The toy robot is carried by a handle high on its back, and a child may lean on it with 100 N straight down. It also lifts the whole robot, up to 850 g.

Take the ledge under the handle's feet as y 0, the robot's middle as x 0 and the trunk's flat deck as z 0, outward. The feet stand in two pockets, x 20.5 to 27.5 on each side and about 9 mm deep in z. Behind the deck's 1.7 mm wall there is access for 2 x 6 mm tapping screws, through holes at x ±23.5, y 3. Between the feet lie the speaker's slots, within x ±10.7 and y 1.3 to 10.5; they must stay open. Above them the trunk's top curves away forward. Stay below y 27, so that the head remains the highest point. We build 60,000 a year.

Leaning is the hard case, so the load goes down two legs onto the ledge. Spread over 2 x 6.8 x 9 mm, 100 N would be 0.8 MPa, but the feet's drafted undersides rise 0.2 mm over those 9 mm, so they bear first at the deck. With the load in the middle of the 13.5 mm deep bar, the screws, 3 mm above the ledge, then keep the handle from tipping outward: 100 × 6.75/3 = 225 N, or up to 113 N each. About 2.7 mm of full thread in ABS holds π × 1.75 × 2.7 × 23 = 340 N, so they bear it. When the robot is lifted, the two screws from inside carry it, with about 4 N each, in 1.6 mm pilot holes.

The part is moulded ABS, 13.5 mm deep. Its top bar is about 4.6 mm high and spans 37 mm. Even as a bar that merely rests on its legs, it sees 100 × 37/4 = 925 N mm on about 37 mm³, or 25 MPa, which ABS bears.

A 1.7 mm web joins bar and legs. It stands 3 mm off the deck's plane to clear the trunk's curved top, and in the middle its lower edge lies at y 14, above the speaker's slots. The outer edges are bevelled by 1.4 mm for the hand. All faces are drafted from the deck outward, so the mould opens straight. Solid, the legs would be up to 6.8 mm thick and the bar 4.6 mm, where ABS wants at most about 3.5 mm: they would sink, might hold voids and cool for over a minute. So both are cored from the deck side to 2 mm from the outer face, which leaves no spot over 3.5 mm thick: slots 2 mm wide run up the legs from y 6 and bend into the corners, slots 1.4 mm wide run along the bar at half its height, with 1.5 mm cross ribs every 6 mm, and the pilot holes are 11.5 mm deep. The bar's slots cost only about 3% of a solid bar's 38 mm³. The outer wall and the ribs hold its upper and lower halves together: 1.5 × 50/4.5 × 6 = 100 N for each rib, on 29 mm², is 3.4 MPa of shear.

CAD program (FreeCAD, mm):

```python
"""Handle. Here y counts from the floor, with the ledge at 272, and the finished piece is mirrored, so that outward is -z."""

import math
import FreeCAD as App
import Part
from FreeCAD import Vector


def slope(degrees):
    return math.tan(math.radians(degrees))


WALL = 1.7
DRAFT = 1.2
SMALL_PILOT = 1.6
HANDLE = ((20.6, 272), (27.4, 272), (24.8, 290.5, 2), (22.3, 295.6, 2.5), (0, 297.4, 14), (-22.3, 295.6, 2.5), (-24.8, 290.5, 2), (-27.4, 272), (-20.6, 272), (-18.4, 291.2, 3), (0, 292.6, 10), (18.4, 291.2, 3))
HANDLE_WEB = ((-21.5, 279.2), (-15.5, 283.8), (0, 287.2, 8), (15.5, 283.8), (21.5, 279.2), (20, 293), (-20, 293))
HANDLE_RECESS = ((20.9, 276), (18.9, 291.4, 3), (0, 293, 10), (-18.9, 291.4, 3), (-20.9, 276))
HANDLE_THICK = 13.5
HANDLE_SCREWS = ((23.5, 275), (-23.5, 275))
# Slots from the deck side core one leg and half the bar, so that no spot is over 3.5 thick; each as (path, width)
HANDLE_SLOTS = ((((23.4, 278, 0.5), (21.75, 290), (20.2, 293.3, 0.5)), 2), (((0.75, 294.7, 0.5), (5.25, 294.6, 0.5)), 1.4),
                (((6.75, 294.5, 0.5), (11.25, 294.2, 0.5)), 1.4), (((12.75, 294.1, 0.5), (17.25, 293.7, 0.5)), 1.4))
HANDLE_CORED = HANDLE_THICK - 2  # depth of the slots and pilot holes


def inset(outline, w):
    """A polygon moved inward by w, corners mitred."""
    turn = math.copysign(1, sum(a[0] * b[1] - b[0] * a[1] for a, b in zip(outline, [*outline[1:], outline[0]])))
    moved = []
    for k, p in enumerate(outline):
        here = Vector(p[0], p[1], 0)
        a = (here - Vector(*outline[k - 1][:2])).normalize()
        b = (Vector(*outline[(k + 1) % len(outline)][:2]) - here).normalize()
        bend = a.cross(b).z
        shift = Vector(-a.y - b.y, a.x + b.x, 0) * (turn * w / (1 + a.dot(b)))
        moved.append((p[0] + shift.x, p[1] + shift.y, *(max(c - turn * w * bend / (1 + a.dot(b)), 0.3) for c in p[2:])))
    return moved


def rim(outline, z):
    """A closed wire through an outline's corners at height z. A third number rounds its corner by that much along each side."""
    corners, marks = [Vector(p[0], p[1], z) for p in outline], []
    for k, (p, c) in enumerate(zip(outline, corners)):
        sides = [q - c for q in (corners[k - 1], corners[(k + 1) % len(corners)])]
        setback = min(p[2], *(0.49 * s.Length for s in sides)) if len(p) > 2 else 0
        marks.append([c + s * (setback / s.Length) for s in sides])
    edges = []
    for k, (a, b) in enumerate(marks):
        if len(outline[k]) > 2:
            c = corners[k]
            middle = c + ((a + b) * 0.5 - c) * (1 / (1 + (b - a).Length / (2 * (a - c).Length)))
            edges.append(Part.Arc(a, middle, b).toShape())
        edges.append(Part.LineSegment(b, marks[(k + 1) % len(marks)][0]).toShape())
    return Part.Wire(edges)


def slab(outline, z0, z1, draft=DRAFT, bevel=0.0):
    """The outline raised from z0 to z1. It narrows upward by draft, and its top edge may be bevelled."""
    levels = [(z0, 0), (z1 - bevel, 0), (z1, bevel)] if bevel else [(z0, 0), (z1, 0)]
    return Part.makeLoft([rim(inset(outline, more + (z - z0) * slope(draft)), z) for z, more in levels], True, True)


def stroke(path, width):
    """The outline of a line of that width along a path."""
    ends = [[(2 * a[0] - b[0], 2 * a[1] - b[1])] for a, b in (path[:2], path[:-3:-1])]
    longer = ends[0] + list(path) + ends[1] + [(1e4, 1e4)]
    return inset(longer, width / 2)[1:-2] + inset(longer, -width / 2)[1:-2][::-1]


def post(x, y, d, z0, z1, draft=DRAFT / 2):
    """A round post or core pin, d across at z0, that narrows toward z1."""
    return Part.makeCone(d / 2, d / 2 - (z1 - z0) * slope(draft), z1 - z0, Vector(x, y, z0))


def handle():
    skin = slab(HANDLE, 0, HANDLE_THICK, bevel=1.4).fuse(slab(HANDLE_WEB, 0, 3 + WALL)).removeSplitter()
    slots = [slab(stroke(path, width), 0, HANDLE_CORED, draft=DRAFT / 2) for path, width in HANDLE_SLOTS]
    slots += [slot.mirror(Vector(0, 0, 0), Vector(1, 0, 0)) for slot in slots]
    pilots = [post(x, y, SMALL_PILOT, 0, HANDLE_CORED) for x, y in HANDLE_SCREWS]
    return skin.cut([slab(HANDLE_RECESS, 0, 3), *slots, *pilots])


result = handle().mirror(Vector(0, 0, 0), Vector(0, 0, 1))
Part.show(result)
```
